This part joins a drive wheel to its gearbox on a warehouse robot that carries 450 kg. All distances run outward from the shaft's shoulder.

- Shaft: 25 mm diameter, 40 long, with an 8 × 7 × 32 round-ended key standing 3 mm proud. An M8 thread in its end takes a 40 mm cap.
- Wheel: aluminium, with a 14 mm web whose inner face lies at 22. It has a 50 mm bore and six holes for M6 on a 72 mm circle.
- Fixed M8 screw heads, 13 across, stand on a 68 mm square round the shaft and reach out to 6.

Torque is 46 N m rated and 90 peak, and it reverses all day. The tyre puts up to 1,400 N on the wheel at 30. The wheel must come off without disturbing the shaft joint. We need 600 a year.

The key decides the material. At 90 N m it pushes with 90/0.0125 = 7,200 N on a flank of 3 × 24 mm, which is 100 MPa, reversing. I don't want that in aluminium, so the hub is 42CrMo4, turned and blackened, with a broached keyway.

Pilot, flange and bore are turned in one chucking, so the wheel runs true to the shaft. The pilot is 49.96 mm for the 50 bore and carries the tyre load, which leaves the screws to clamp.

The flange is 90 across and 12 thick, which gives the six M6 threads two diameters of depth. It starts 10 mm from the shoulder, 4 clear of the fixed screw heads. Up to there the barrel is only 44 across, so it turns inside them, and it still has 6 mm of wall over the keyway.

The hub is 41 long on a 40 mm seat. The end cap therefore clamps the hub and not the shaft's end.

CAD program (FreeCAD, mm):

```python
"""Hub."""

import math
import FreeCAD as App
import Part
from FreeCAD import Vector

LEAD_IN = 0.5
WHEEL_PCD = 72
HUB_FLANGE_D = 90
HUB_PILOT = 50
HUB_FACE = 22
SHAFT_D, SHAFT_L, COLLAR_L, KEY = 25, 52, 12, (8, 7, 32, 4)  # DIN 6885 key: width, height, length, depth in the shaft
SEAT_L = SHAFT_L - COLLAR_L + 1


def circle_of(pcd, count, start=0.0):
    turns = [math.radians(start + 360 * k / count) for k in range(count)]
    return [(pcd / 2 * math.cos(t), pcd / 2 * math.sin(t)) for t in turns]


WHEEL_SCREWS = circle_of(WHEEL_PCD, 6, 30)


def turned(start, outside, inside, edge=LEAD_IN):
    """Half section about Z from height start, by steps of (diameter, height reached); every outer corner is chamfered."""
    def flank(steps):
        heights = [start, *(z for _, z in steps)]
        return [Vector(d / 2, 0, h) for (d, z), below in zip(steps, heights) for h in (below, z)]

    corners = flank(outside) + flank(inside)[::-1]
    points = []
    for k, here in enumerate(corners):
        before, after = corners[k - 1], corners[(k + 1) % len(corners)]
        size = min(edge, (here - before).Length / 2.5, (after - here).Length / 2.5)
        if (here - before).cross(after - here).y < 0:
            points += [here + (other - here).normalize() * size for other in (before, after)]
        else:
            points.append(here)
    return Part.Face(Part.makePolygon(points + points[:1]))


def holes(points, d, depth):
    """Plain holes at points of the XY plane, up to height depth."""
    return [Part.makeCylinder(d / 2, depth, Vector(x, y, 0)) for x, y in points]


def keyway_reach(shaft, key):
    return shaft / 2 + key[1] - key[3] + 0.3


def keyway(shaft, key):
    """A hub's keyway toward +X."""
    return Part.makeBox(keyway_reach(shaft, key), key[0], 200, Vector(0, -key[0] / 2, -100))


HUB_SECTION = turned(0, [(44, HUB_FACE - 12), (HUB_FLANGE_D, HUB_FACE), (HUB_PILOT - 0.04, SEAT_L)], [(SHAFT_D, SEAT_L)])

hub = HUB_SECTION.revolve(Vector(0, 0, 0), Vector(0, 0, 1), 360)
hub = hub.cut(keyway(SHAFT_D, KEY))
hub = hub.cut(holes(WHEEL_SCREWS, 6, SEAT_L))

result = hub
Part.show(result)
```
